The part caps one end of a motor's stator core, keeps the coils off the iron and off the rotor, and sets the stator's angle in the body. Both ends use it: 20,000 a year. Heights count from the core's end face.

- Core: bore 26 mm, twelve teeth 3.2 mm wide, slots with 2.5 mm mouths and floors at radius 21.6 mm. It has 2 mm holes at radius 23.9 mm, at 90, 240 and 300 degrees.
- Slot liners stand 1 mm out of the core.
- Wire of 0.8 mm is wound round each tooth between radius 14.8 and 21.4 mm, by a needle 2 mm across.
- The rotor, 25 mm across, reaches 4 mm past the core.
- At 5.5 mm lies a ring 45.4 mm across and 1.5 mm thick, and on it a 1.6 mm board. Both have notches 1.9 mm wide at radius 22.5 mm, at the holes' angles.
- The body's groove at 90 degrees is 2.2 mm wide and reaches radius 26.6 mm.
- A cap closes each end of the body with a spigot of 48 mm bore, which starts 2.5 mm from the core. A notch in it at 90 degrees, 2.2 mm wide at its mouth and 2.07 mm at a height of 5 mm, takes the same key and so sets the cap's angle.
- M3 screws pass at radius 24.5 mm, at 30, 150 and 270 degrees.
- Windings may reach 130 °C.

This shape has posts, pegs and saddles on one thin plate, must insulate and must stand 130 °C. I mould it in flame-retardant PBT with 30% glass, parted at the face that lies on the core.

The plate is 1 mm thick and repeats the core's slots, so the liners end level with it and the needle still has its 2.5 mm. On each tooth a rounded saddle 1.1 mm high supports the end turns. A post at the bore, 5 mm high, keeps them off the rotor and clears it by 0.65 mm.

An outer wall rises to 5.5 mm and carries the ring. It is open at the three screws. Pegs 2 mm long taper from 1.9 to 1.6 mm to find the core's holes. At the same angles, pillars 1.8 mm thick at the foot rise to 8.3 mm and locate ring and board.

The key is 2 mm wide, reaches radius 26.45 mm and has 0.1 mm of play on each side in the groove. It is 5 mm high, so it stands 2.5 mm deep in the cap's notch.

The part in CadQuery (millimetres):

```python
"""End insulator."""

import math
import cadquery as cq

OUTSIDE_DRAFT = 1
TIE_R = 24.5
TIE_ANGLES = (30, 150, 270)
TIE_CHANNEL_D, TIE_NOTCH_W = 3.6, 5
KEY_ANGLE = 90
KEY_W = 2
KEY_H = 5
KEY_R = 26.45
SLOTS = 12
STATOR_BORE = 26
TOOTH_W = 3.2
SLOT_FLOOR = 21.6
SLOT_MOUTH = 2.5
SLOT_CORNER = 0.6
TIP_ROOT, TIP_EDGE = 14.3, 13.8  # where the tooth's tip leaves its flank, and where it ends at the slot's mouth
PEG_R, PEG_ANGLES, PEG_HOLE, PEG_L = 23.9, (90, 240, 300), 2, 2  # uneven, so that insulators, lead guide and board go on one way only
INSULATOR_T, INSULATOR_D, INSULATOR_WALL, INSULATOR_H, GUARD_POST_H = 1, 46.6, 1.2, 5.5, 5
PILLAR_R, PILLAR_D, PILLAR_H = 22.5, 1.8, 8.3  # they locate the lead guide and the winding board
FIRST_TURN = 21
SLOT_ANGLE = 360 / SLOTS


def polar(radius, degrees):
    return radius * math.cos(math.radians(degrees)), radius * math.sin(math.radians(degrees))


def circle_of(radius, angles, z=0):
    """Places on a circle, each turned so that its x points outward."""
    return [cq.Location((*polar(radius, a), z), (0, 0, 1), a) for a in angles]


def at_each(places, shape):
    """Copies of a shape, one at each place."""
    return cq.Workplane("XY").newObject([shape.moved(place) for place in places])


def slot_corners():
    """One flank of a slot that lies along x: its corner at the floor, and where it meets the tooth's tip."""
    half, flank = math.radians(SLOT_ANGLE / 2), TOOTH_W / 2
    side = lambda x: (x, x * math.tan(half) - flank / math.cos(half))
    return side(SLOT_FLOOR), side(TIP_ROOT * math.cos(half) + flank * math.sin(half))


def slot_outline():
    """One slot about x, open to the bore, as corners (x, y)."""
    floor, root = slot_corners()
    flank = [(STATOR_BORE / 2 - 1, SLOT_MOUTH / 2), (TIP_EDGE, SLOT_MOUTH / 2), root, floor]
    return [(x, -y) for x, y in flank] + flank[::-1]


def stator_plate(outer, thickness):
    """A ring with the teeth, the slots and the notches for the tie screws."""
    slot = (
        cq.Workplane("XY")
        .polyline(slot_outline()).close()
        .extrude(thickness)
        .edges("|Z").edges(">X").fillet(SLOT_CORNER)
    )
    tie = cq.Workplane("XY").slot2D(3 + TIE_CHANNEL_D, TIE_CHANNEL_D).extrude(thickness)
    slot_angles = [(i + 0.5) * SLOT_ANGLE for i in range(SLOTS)]
    return (
        cq.Workplane("XY")
        .circle(outer / 2).circle(STATOR_BORE / 2)
        .extrude(thickness)
        .cut(at_each(circle_of(0, slot_angles), slot.val()))
        .cut(at_each(circle_of(TIE_R + 1.5, TIE_ANGLES), tie.val()))
    )


outer, saddle = INSULATOR_D / 2, TOOTH_W / 2
inner = outer - INSULATOR_WALL
insulator = stator_plate(INSULATOR_D, INSULATOR_T)

# Outer wall, which carries the lead guide and is open at the tie screws
notch = cq.Workplane("XY").rect(6, TIE_NOTCH_W).extrude(INSULATOR_H, taper=-OUTSIDE_DRAFT)
wall = (
    cq.Workplane("XZ")
    .polyline([(inner, INSULATOR_T), (outer, INSULATOR_T), (outer - 0.1, INSULATOR_H), (inner + 0.1, INSULATOR_H)])
    .close()
    .revolve(360, (0, 0, 0), (0, 1, 0))
    .cut(at_each(circle_of(inner, TIE_ANGLES, INSULATOR_T), notch.val()))
)
insulator = insulator.union(wall)

# On each tooth a saddle under the end turns, and a post that keeps them off the rotor
tooth_start = (STATOR_BORE / 2 + 0.7, 0, INSULATOR_T)
saddle_l = FIRST_TURN - STATOR_BORE / 2 - 0.1
post = (
    cq.Workplane("XY", origin=tooth_start)
    .rect(1.1, TOOTH_W + 0.2)
    .extrude(GUARD_POST_H - INSULATOR_T, taper=OUTSIDE_DRAFT)
)
tooth = (
    cq.Workplane("YZ", origin=tooth_start)
    .ellipse(saddle - 0.1, saddle - 0.5)
    .extrude(saddle_l)
    .cut(
        cq.Workplane("XY", origin=(tooth_start[0], 0, INSULATOR_T - TOOTH_W))
        .box(saddle_l, TOOTH_W, TOOTH_W, centered=(False, True, False))
    )
    .union(post)
)
insulator = insulator.union(at_each(circle_of(0, [i * SLOT_ANGLE for i in range(SLOTS)]), tooth.val()))

# Ears with pegs that go into the stack
ear = cq.Workplane("XY").circle(PEG_HOLE / 2 + 0.5).extrude(INSULATOR_T)
peg = cq.Solid.makeCone(PEG_HOLE / 2 - 0.2, PEG_HOLE / 2 - 0.05, PEG_L, cq.Vector(0, 0, -PEG_L))
insulator = (
    insulator
    .union(at_each(circle_of(PEG_R, PEG_ANGLES), ear.val()))
    .union(at_each(circle_of(PEG_R, PEG_ANGLES), peg))
)

# Pillars for the lead guide and the winding board, and the key
pillar = cq.Solid.makeCone(PILLAR_D / 2, PILLAR_D / 2 - 0.1, PILLAR_H - INSULATOR_T)
key = (
    cq.Workplane("XY", origin=(-(KEY_R - PILLAR_R) / 2, 0, 0))
    .placeSketch(cq.Sketch().rect(KEY_R - PILLAR_R, KEY_W).vertices().fillet(0.5))
    .extrude(KEY_H, taper=OUTSIDE_DRAFT)
)
insulator = (
    insulator
    .union(at_each(circle_of(PILLAR_R, PEG_ANGLES, INSULATOR_T), pillar))
    .union(at_each(circle_of(KEY_R, [KEY_ANGLE]), key.val()))
)

result = insulator
```
